Five leads rise from the top of a motor, join an earth lead and must turn level into a power receptacle, protected from hose water and earthed through the joint; 2,500 of these turns are made a year, and they may stand up to 70 mm high. From the centre of the flat seat, the motor has a ring groove of 29 and 38 mm diameter, 2.3 mm deep, with a 1 mm gasket to be squeezed to 0.8 mm, M3 threads on a 31.75 mm square, an 18.4 mm grommet rim 5 mm to one side and an earth lug 9 mm to the other. The receptacle has a 41.3 mm square flange with M3 screws on a 31.75 mm square, a 31.75 mm barrel reaching 7.1 mm behind it and contacts reaching 13 mm, and seals on a gasket 0.8 mm thick when squeezed.

The hollow bend is die cast in A380, with one slide for the upright room and one for the mouth. The room is 30 mm across, which takes the grommet and the earth lug side by side and leaves space for slack leads.

A tongue of 37.9 mm, 1.5 mm long, centres the elbow in the groove and presses the gasket to 0.8 mm, while the base rests on bare metal and earths the part. The mouth's axis is only 33 mm up and its face 26.5 mm from the centre, which keeps the whole below 54 mm.

That low mouth hangs over two of the base screws. A pocket under the neck lets a 12 mm screw be lifted out, but those two need a ball-ended driver. The receptacle's seat is milled to 32.1 mm, 6.7 mm deep, so its barrel ends 0.4 mm short of the bottom and the gasket takes the load. Draft is mostly 1 degree.

CAD program (CadQuery, mm):

```python
"""Power elbow."""

import math
import cadquery as cq

FRAME = 190
FIT = 0.1
TAP_DRILL = {2.5: 2.05, 3: 2.5, 4: 3.3, 8: 6.8, 12: 10.2, 16: 14.5}
CLEARANCE = {2.5: 2.9, 3: 3.4, 4: 4.5, 8: 9}
ELBOW_GROOVE = (38, 29)
TONGUE_H = 1.5
TOP_THREAD = 6.5
TOP_DRILL = 8.5
ELBOW_BASE, ELBOW_BASE_T, ELBOW_PITCH = 42, 6.5, 31.75
ELBOW_W, ELBOW_H, ELBOW_FLAT, ELBOW_BLEND = 36, 51.5, 21, 0.8
ELBOW_AXIS, ELBOW_FLANGE, ELBOW_FACE = 33, 41.3, 26.5
ELBOW_ROOM_D, ELBOW_MOUTH_D, ELBOW_ROOF = 30, 26, 4
BARREL_SEAT = (32.1, 6.7)
ELBOW_SCREW_L, ELBOW_LEAD_IN = 12, 0.3
ELBOW_DRAFT, SEAT_DRAFT = 1, 0.6


def tan(degrees):
    return math.tan(math.radians(degrees))


def outline(points):
    """A polygon whose corners are rounded where a point has a third number."""
    sketch = cq.Sketch().polygon([p[:2] for p in points + points[:1]])
    for x, y, radius in [p for p in points if len(p) > 2]:
        corner = cq.selectors.NearestToPointSelector((x, y, 0))
        sketch = sketch.reset().vertices(corner).fillet(radius)
    return sketch.reset()


def beyond(origin, normal):
    """A block that fills the space on the normal's side of a plane."""
    return cq.Workplane(cq.Plane(origin, normal=normal)).rect(FRAME, FRAME).extrude(FRAME)


def square(pitch):
    return [(sx * pitch / 2, sy * pitch / 2) for sx in (1, -1) for sy in (1, -1)]


ELBOW_MOUTH = cq.Plane((0, ELBOW_FACE, ELBOW_AXIS), (1, 0, 0), (0, 1, 0))


def elbow_outside():
    """The die parts at x = 0, and every face leans away from there, but for the 1 mm steps that the screw pockets cut in the neck."""
    body, flat, base, flange, slope = ELBOW_W / 2, ELBOW_FLAT / 2, ELBOW_BASE / 2, ELBOW_FLANGE / 2, tan(ELBOW_DRAFT)

    # room for the front screws under the round neck
    pocket = ELBOW_PITCH / 2 - 2.9
    clearance = (
        cq.Workplane("XY")
        .placeSketch(outline([(0, body), (flat, body - flat * slope, 1.5), (flat, flat, 4.5), (body + 3, flat - 0.2), (body + 3, 30), (0, 30)]))
        .extrude(ELBOW_AXIS)
        .cut(cq.Workplane(ELBOW_MOUTH).cylinder(2 * ELBOW_FACE, body))
        .union(  # lets a screw be lifted out
            cq.Workplane("XY", origin=(pocket, pocket, 0))
            .box(8, 12, ELBOW_BASE_T + ELBOW_SCREW_L + 3.2, centered=False)
        )
    )

    half = (
        cq.Workplane("XY", origin=(0, 0, ELBOW_BASE_T - 1))
        .placeSketch(outline([(0, -body), (flat, flat * slope - body, 1.5), (flat, -flat, 4.5), (body, 0.15 - flat, 1.5), (body, base + 1), (0, base + 1)]))
        .extrude(ELBOW_H)
        .cut(beyond((0, 0, ELBOW_H), (slope, 0, 1)))
        .faces(">Z").edges("not(<X or >Y)").fillet(1.2)
        .cut(clearance)
    )

    # base
    side = base - base * slope
    foot = (
        cq.Workplane("XY")
        .placeSketch(outline([(0, -base), (base, -side, 4), (base, side, 4), (0, base)]))
        .extrude(ELBOW_BASE_T + 1)
        .cut(beyond((ELBOW_PITCH / 2 - 2, 0, ELBOW_BASE_T), (tan(SEAT_DRAFT), 0, 1)))
        .faces(">Z").edges("not(<X)").fillet(ELBOW_BLEND)
    )
    # blend where the body stands on the base
    foot_line = cq.selectors.BoxSelector(
        (0.01, -body - 0.5, ELBOW_BASE_T - 0.5), (body + 0.5, body + 0.5, ELBOW_BASE_T + 0.5)
    )
    half = half.union(foot).edges(foot_line).fillet(ELBOW_BLEND)

    # flange for the receptacle
    side = flange - flange * slope
    plate = (
        cq.Workplane(ELBOW_MOUTH)
        .placeSketch(outline([(0, -flange), (flange, -side, 4), (flange, side, 4), (0, flange)]))
        .extrude(-7)
        .cut(beyond((flange, base, 0), (slope, -1, 0)))
        .faces("<Y").edges("not(<X)").fillet(ELBOW_BLEND)
    )
    half = half.union(plate).mirror("YZ", union=True)

    # tongue
    tongue = (
        cq.Workplane("XY")
        .circle((ELBOW_GROOVE[0] - FIT) / 2)
        .extrude(-TONGUE_H)
        .faces("<Z").edges().chamfer(ELBOW_LEAD_IN)
    )
    return half.union(tongue)


def mouth_outline(inset, z):
    """Round below and square above."""
    r = ELBOW_MOUTH_D / 2 - inset
    return (
        cq.Workplane(ELBOW_MOUTH)
        .workplane(offset=z)
        .moveTo(r, 0)
        .threePointArc((0, r), (-r, 0))
        .lineTo(-r, 5 - r)
        .tangentArcPoint((5 - r, -r), relative=False)
        .lineTo(r - 5, -r)
        .tangentArcPoint((r, 5 - r), relative=False)
        .close()
        .val()
    )


def elbow_cores():
    """What the two slides form: the upright room and the mouth."""
    room, roof = ELBOW_ROOM_D / 2, ELBOW_H - ELBOW_ROOF
    upright = (
        cq.Workplane("XZ")
        .polyline([(0, -TONGUE_H - 1), (room, -TONGUE_H - 1), (room - roof * tan(1.5), roof), (0, roof)])
        .close()
        .revolve(360, (0, 0, 0), (0, 1, 0))
        .faces(">Z").edges().fillet(2)
    )
    level = cq.Solid.makeLoft(
        [mouth_outline(0, 1), mouth_outline(ELBOW_FACE * tan(1.5), 1 - ELBOW_FACE)], True
    )
    return upright, cq.Workplane(obj=level)


upright, level = elbow_cores()
elbow = elbow_outside().cut(upright).cut(level)
elbow = (
    elbow.copyWorkplane(cq.Workplane("XY"))
    .pushPoints(square(ELBOW_PITCH))
    .circle(CLEARANCE[3] / 2)
    .cutBlind(ELBOW_BASE_T + 1)
)
elbow = (
    elbow.copyWorkplane(cq.Workplane(ELBOW_MOUTH))
    .cskHole(BARREL_SEAT[0], BARREL_SEAT[0] + 2 * ELBOW_LEAD_IN, 90, BARREL_SEAT[1])
    .pushPoints(square(ELBOW_PITCH))
    .hole(3, TOP_THREAD)
    .pushPoints(square(ELBOW_PITCH))
    .hole(TAP_DRILL[3], TOP_DRILL)
)

result = elbow
```
